This piece joins a drone's camera yoke to the face of the hollow-shafted motor that rolls it, and 40 are needed a year. With the motor's front face and axis as datum, the motor has four M2.5 threads, 4.6 mm deep, on a 12 mm square, and a 7 mm bore from which a bundle of thin leads must continue forward without chafing; the yoke's two plates lie 18 mm apart, centred on the axis and 16 mm deep from the face, each with M3 holes 14 mm either side of the axis and 9 mm ahead of the face. The yoke and camera weigh 0.54 kg, centred 103 mm ahead of the face, and see 3 g.

The piece fills the space between the plates, 18 mm high and 16 mm deep, so the plates are held square over their full depth. I make it 36 mm wide, which leaves 4 mm outside the centre of each yoke thread.

At 3 g the load is 15.9 N at 103 mm, or 1.6 N m. Over the 12 mm screw pattern that is about 135 N, shared by two screws. M2.5 screws, 20 mm long, pass right through and enter the motor by 4 mm.

An 8 mm bore follows the motor's own and leaves room for a rubber bush, so the leads touch no metal edge. The two M3 threads run through from top to bottom, and each serves both plates.

It is milled from 6061-T6: profile, bore and motor holes are all cut along one axis, so they stay square to the motor's face.

The model, in build123d:

```python
"""Roll block. Joins the yoke's two plates to the roll motor. Its z runs forward."""

import math
from build123d import *

CLEAR_M25 = 2.7
TILT_Y, YOKE_BACK, YOKE_X, YOKE_R, YOKE_BAND, YOKE_GAP = -220, -94, 98, 84, 16, 18
WEIGHT_Y = -193
BEND_X, BEND_Y = YOKE_X - YOKE_R, YOKE_BACK - YOKE_BAND / 2 - YOKE_R  # centre of the yoke's right bend
TIP_SCREWS = 27
ROLL_BLOCK_W = 36
ROLL_BLOCK_SCREWS = 28
YOKE_SPACER_ANGLE = 45
ROLL_BORE = 7
ROLL_ROTOR_HOLES = 12


def polar(r, degrees):
    return r * math.cos(math.radians(degrees)), r * math.sin(math.radians(degrees))


def grid(width, length, x=0, y=0):
    return [(x + u * width / 2, y + v * length / 2) for v in (-1, 1) for u in (-1, 1)]


def facing(point, normal):
    """A place whose z points along the normal."""
    return Plane(origin=point, z_dir=normal).location


YOKE_SPACERS = [(side * (BEND_X + x), BEND_Y + y) for x, y in [polar(YOKE_R, YOKE_SPACER_ANGLE)] for side in (1, -1)]
YOKE_HOLES = [(side * ROLL_BLOCK_SCREWS / 2, YOKE_BACK - YOKE_BAND / 2 - 1) for side in (-1, 1)] + YOKE_SPACERS + grid(2 * YOKE_X, TIP_SCREWS, y=TILT_Y) + [(YOKE_X, WEIGHT_Y)]

with BuildPart() as block:
    with BuildSketch():
        RectangleRounded(ROLL_BLOCK_W, YOKE_GAP, 1)
        Circle(ROLL_BORE / 2 + 0.5, mode=Mode.SUBTRACT)
        with GridLocations(ROLL_ROTOR_HOLES, ROLL_ROTOR_HOLES, 2, 2):
            Circle(CLEAR_M25 / 2, mode=Mode.SUBTRACT)
    extrude(amount=YOKE_BAND)
    with Locations(*(facing((x, 0, YOKE_BACK - y), (0, 1, 0)) for x, y in YOKE_HOLES[:2])):
        Hole(1.5)

result = block.part
```
